Fingers must stay out of the sprocket that drives our stack conveyors. Five decks per machine have one, so 60 covers a year.

Datum is the motor shaft's axis at the inner face of the motor plate. Shaft and sprocket stand up to 77 mm out from that face. The chain's outer edge runs 40.5 mm from the axis round the sprocket. From there it rises to two roller sprockets, 107 mm to either side and 208 mm up. The motor can be moved down 10 mm to tighten it. The conveyor's rail begins 92 mm above the axis. The plate has M6 threads 116 mm to each side, level with the shaft. No load beyond a knock; dust and chips should fall out.

The chain leaves upward and dirt should leave downward, so the cover is a hat section with a slotted floor and a lid that lets the chain through. It is laser-cut from 2 mm S235 and folded six times.

Width follows from the spreading chain. At the cover's top edge, 83 mm above the shaft, its outer side is 88 mm from the middle. The cover is 196 mm wide outside, 96 mm from middle to inner face, which leaves about 8 mm. With the motor moved down 10 mm, 5 mm remain.

It is 88 mm deep, so its back clears the shaft's end by 9 mm. At 166 mm high and centred on the shaft, it stops 9 mm below the rail.

Two flanges lie on the motor plate and reach 12 mm past the screws. One 6.6 mm hole in each is enough for a part that carries nothing.

A plain hat wouldn't keep fingers out. Its top and bottom would each be open over 192 by 86 mm. From below, a hand would meet the chain after 42 mm, or 32 mm with the motor moved down; from above, it would meet the sprocket after 46 mm. So a floor and a lid are folded in from the back. The floor has eleven slots 8 mm wide: ISO 13857 asks for 20 mm behind such a slot, and dust and chips still fall through. Floor and lid end 6 mm from the side walls and 2 mm from the motor plate.

The chain passes the lid through an opening at each side wall. It is 18 mm wide, and runs 53 to 71 mm out from the plate on the four conveyors, 49 to 67 mm on the transfer car. The openings reach from 45 to 75 mm, and inward to 66 mm from the middle. That leaves gaps of 4 to 8 mm round the chain, also with the motor moved down.

Such a lid can't slip over a closed chain, so the cover is fitted while the chain is open at its joint. Both ends are drawn up through the lid, cover and slack loop are pushed over the sprocket together, and the chain is joined above, over the rollers. To take the cover off, the joint must be opened again. The heads of the motor's four bolts lie under the cover, so the chain is tightened before the cover goes on: it is closed without it, the motor is moved down and bolted fast, and only then is the joint opened for the cover. Each later tightening takes the same steps, with the cover off first. The joint's spring clip stands out about 5 mm, so it goes on the side of the 8 mm gap: toward the plate on the conveyors, away from it on the car.

The model, in FreeCAD:

```python
"""Drive cover. A hat with floor and lid over the motor's sprocket; y = 0 is the motor plate, z the height from the shaft."""

import math
import FreeCAD as App
import Part
from FreeCAD import Vector

X, Y, Z = Vector(1, 0, 0), Vector(0, 1, 0), Vector(0, 0, 1)
SIDES = (-1, 1)
CLEAR = {3: 3.4, 4: 4.5, 5: 5.5, 6: 6.6, 8: 9, 10: 11, 12: 13.5, 14: 15.5, 16: 17.5, 20: 22}
GUARD_T = 2
DRIVE_COVER, DRIVE_COVER_SCREWS = (196, 88, 166), 232
FLOOR_SLOT, FLOOR_SLOTS = (8, 66), 11  # no wider, to keep fingers out
CHAIN_WAY, CHAIN_WAY_AT = (26, 30), (79, 60)  # where the chain passes the lid, at each side wall


def box(length, width, height, centre):
    """A box centred on a point."""
    return Part.makeBox(length, width, height, centre - Vector(length, width, height) * 0.5)


def folded_section(line, t, up):
    """Sheet t thick along a centre line square to up, bent with an inside radius of 1.5 t."""
    normals = [up.cross((b - a).normalize()) for a, b in zip(line, line[1:])]
    shifts = [(a + b) * (t / 2 / (1 + a.dot(b))) for a, b in zip(normals[:1] + normals, normals + normals[-1:])]
    turns = [math.copysign(1, a.cross(b).dot(up)) for a, b in zip(normals, normals[1:])]
    corners = [p - s for p, s in zip(line, shifts)] + [p + s for p, s in zip(line, shifts)][::-1]
    radii = [0] + [(2 + turn / 2) * t for turn in turns] + [0]
    radii += [0] + [(2 - turn / 2) * t for turn in turns[::-1]] + [0]

    edges = []
    last = corners[-1]
    for i, (corner, r) in enumerate(zip(corners, radii)):
        if r == 0:
            edges.append(Part.LineSegment(last, corner).toShape())
            last = corner
            continue
        back = (corners[i - 1] - corner).normalize()
        ahead = (corners[i + 1] - corner).normalize()
        half = back.getAngle(ahead) / 2
        start = corner + back * (r / math.tan(half))
        end = corner + ahead * (r / math.tan(half))
        middle = corner + (back + ahead).normalize() * (r / math.sin(half) - r)
        edges.append(Part.LineSegment(last, start).toShape())
        edges.append(Part.Arc(start, middle, end).toShape())
        last = end
    return Part.Face(Part.Wire(edges))


(w, depth, h), t = DRIVE_COVER, GUARD_T
side = [((w - t) / 2, depth - t / 2), ((w - t) / 2, t / 2), (DRIVE_COVER_SCREWS / 2 + 12, t / 2)]
hat = [Vector(x, y, -h / 2) for x, y in [(-x, y) for x, y in side[::-1]] + side]
cover = folded_section(hat, t, Z).extrude(Z * h)

for s in SIDES:  # floor and lid, folded in from the back between two relief slits
    edge = s * (h - t) / 2
    cover = cover.cut(box(w - 6 * t, 2 * t, 5 * t, Vector(0, depth - t / 2, s * h / 2)))
    x = w / 2 - 4 * t
    fold = [Vector(-x, t, edge), Vector(-x, depth - t / 2, edge), Vector(-x, depth - t / 2, edge - 4 * s * t)]
    cover = cover.fuse(folded_section(fold, t, X).extrude(X * (2 * x))).removeSplitter()

cuts = []
for i in range(FLOOR_SLOTS):
    x = (i - (FLOOR_SLOTS - 1) / 2) * 2 * FLOOR_SLOT[0]
    cuts.append(box(*FLOOR_SLOT, 2 * t, Vector(x, depth / 2, (t - h) / 2)))
for s in SIDES:
    cuts.append(box(*CHAIN_WAY, 2 * t, Vector(s * CHAIN_WAY_AT[0], CHAIN_WAY_AT[1], (h - t) / 2)))
    cuts.append(Part.makeCylinder(CLEAR[6] / 2, t, Vector(s * DRIVE_COVER_SCREWS / 2, 0, 0), Y))
cover = cover.cut(cuts).removeSplitter()

result = cover
Part.show(result)
```
